A sloping deck fills the base of a watch box, and a strip of each side wall shows above it when the lid is open. This lining covers that strip.

Datum: the case's front face and underside.

- The wall's inner face runs from 9 to 168 mm behind the front.
- The lid's seam crosses it at height 53.2 at the front end and 145.0 at the rear.
- The deck's upper surface meets the wall at heights 25.4 and 140.9, its underside at 16.8 and 132.3.
- There is 2 mm between the wall and the deck's edge, and the deck is lowered in after the lining is fitted.
- The shutting lid must not touch the lining.
- Both side walls need one: 40,000 a year.
- It should feel soft and match a cream interior.

With 2 mm between wall and deck, I use 1.5 mm PU imitation leather. That leaves 0.5 mm for the deck to pass. The piece is flat with four straight edges, so a steel-rule die cuts it in one stroke, and it is glued to the lacquered wall. The leather has a cream face and a backing, so the two walls need mirrored pieces: the same die cuts 20,000 a year with the cream face up and 20,000 with it down, and the two sorts are kept apart.

The upper edge follows the seam 0.4 mm below it, out of the lid's way. For the lower edge I could stop at the deck's surface, but any error would then show bare wall in the gap beside the deck. I carry it down to the line of the deck's underside, where the deck hides the cut.

The result is 159 mm long, 36 mm high at the front and 12 mm at the rear.

The model, in FreeCAD:

```python
"""Base side lining."""

import FreeCAD as App
import Part
from FreeCAD import Vector
from math import cos, radians, tan

D = 180
H = 200
WALL = 9
BACK = 12  # the back carries the hinges
SEAM_ANGLE = 30
LINING = 1.5
LINING_GAP = 0.4  # linings stop short of the seam
HEAD_Y = 72
HEAD_Z = 133
TILT = 36
DRUM_H = 50
DRAFT = 1
SKIN = 1
DECK_T = 6
DECK_UNDER = DRUM_H + SKIN + DECK_T


def seam(y):
    """Height of the seam between base and lid."""
    return H / 2 + (y - D / 2) * tan(radians(SEAM_ANGLE))


def lean(height, angle=DRAFT):
    return height * tan(radians(angle))


def under_deck(y, rise=0):
    """Height of the deck's underside, or of a plane so far inside the deck."""
    return HEAD_Z + lean(y - HEAD_Y, TILT) - (DECK_UNDER - rise) / cos(radians(TILT))


corners = [Vector(y, under_deck(y), 0) for y in (WALL, D - BACK)]
corners += [Vector(y, seam(y) - LINING_GAP, 0) for y in (D - BACK, WALL)]

outline = Part.makePolygon(corners + corners[:1])
result = Part.Face(outline).extrude(Vector(0, 0, LINING))
Part.show(result)
```
